- This piece bridges the gap over a cart's front axle. It ties the top of the bumper's mount to the deck and takes the upward push of two axle springs.
- Datum: axle line y = 0, centre line x = 0, y forward. Deck and mount tops are level.
- Deck: front edge at y −73, M5 threads at (±72, −108) and (±72, −88).
- Bumper mount: 8 mm thick, M4 threads at (±32, 90) and (±52, 90). The bumper rises above this level from y 94 on.
- Springs: at (±72, 0), each located by an M8 screw from below; up to 300 N upward on one side.
- Steering gear around x = 0, y = 0 comes within 3 mm of the seating plane and must be reachable from above.
- Indoor use; 20 pieces a year.

The loads run along two lines at x ±72, and the middle must stay open, so the piece becomes a flat U: two legs 28 mm wide, joined by a front bar of 25.5 mm. The opening between the legs is 116 mm. It is laser-cut from 6 mm 6061-T6 and needs no bends because both seats are level.

The worst section is at the spring screw's 9 mm hole. With 300 N there, 88 mm from the nearest deck screw and 90 mm from the mount screws, the moment is 300 × 88 × 90 / 178 = 13,300 N mm. The remaining 19 × 6 mm has a modulus of 114 mm³, so the stress is 117 MPa, under half of yield.

The front edge stops 0.5 mm short of the bumper. That leaves only 1.25 mm of metal ahead of the four mount holes, so those screws must hold by clamping.

CAD program (FreeCAD, mm):

```python
"""Nose brace. The brief's axle line, y = 0, lies at y = 288 here; the underside is at z = 0."""

import math
import FreeCAD as App
import Part
from FreeCAD import Vector

CLEAR = {2: 2.4, 2.5: 2.9, 3: 3.4, 4: 4.5, 5: 5.5, 6: 6.6, 8: 9.0}


def both(*points):
    """Each point on the left, then on the right."""
    return [(side * p[0], *p[1:]) for side in (-1, 1) for p in points]


FRONT_Y = 288
PLATE = 8
DECK_T = 6
NOSE_FRONT = 382
BRACE_X, BRACE_W, BRACE_BAR, BRACE_SCREW_Y = 72, 28, 26, (180, 200)  # ties the bumper's top to the deck, over the front axle
MOUNT_Y, MOUNT_SCREW_X = NOSE_FRONT - PLATE / 2, (32, 52)


def outline(corners):
    """A face through corners (x, y, radius)."""
    edges, ends = [], []
    for k, (x, y, r) in enumerate(corners):
        at = Vector(x, y, 0)
        back, ahead = [(Vector(*corners[j % len(corners)][:2], 0) - at).normalize() for j in (k - 1, k + 1)]
        half_angle = back.getAngle(ahead) / 2
        run = r / math.tan(half_angle)
        middle = at + (back + ahead).normalize() * (r / math.sin(half_angle) - r)
        ends.append((at + back * run, middle, at + ahead * run))
    for (a, middle, b), (c, _, _) in zip(ends, ends[1:] + ends[:1]):
        edges.append(Part.Arc(a, middle, b).toShape())
        edges.append(Part.LineSegment(b, c).toShape())
    return Part.Face(Part.Wire(edges))


def symmetric(half):
    return outline(half + [(-p[0], *p[1:]) for p in half[::-1]])


def drill(shape, points, d):
    """Holes through the deck's thickness at points (x, y)."""
    return shape.cut([Part.makeCylinder(d / 2, DECK_T, Vector(x, y, 0)) for x, y in points])


BRACE_SCREWS, BRACE_TIP_SCREWS = both(*[(BRACE_X, y) for y in BRACE_SCREW_Y]), both(*[(x, MOUNT_Y) for x in MOUNT_SCREW_X])

inner, outer, rear = BRACE_X - BRACE_W / 2, BRACE_X + BRACE_W / 2, BRACE_SCREW_Y[0] - 12
profile = symmetric([(inner, NOSE_FRONT - BRACE_BAR, 20), (inner, rear, 6), (outer, rear, 6), (outer, NOSE_FRONT - 0.5, 10)])
brace = profile.extrude(Vector(0, 0, DECK_T))
brace = drill(brace, BRACE_SCREWS, CLEAR[5])
brace = drill(brace, BRACE_TIP_SCREWS, CLEAR[4])
brace = drill(brace, both((BRACE_X, FRONT_Y)), CLEAR[8])

result = brace
Part.show(result)
```
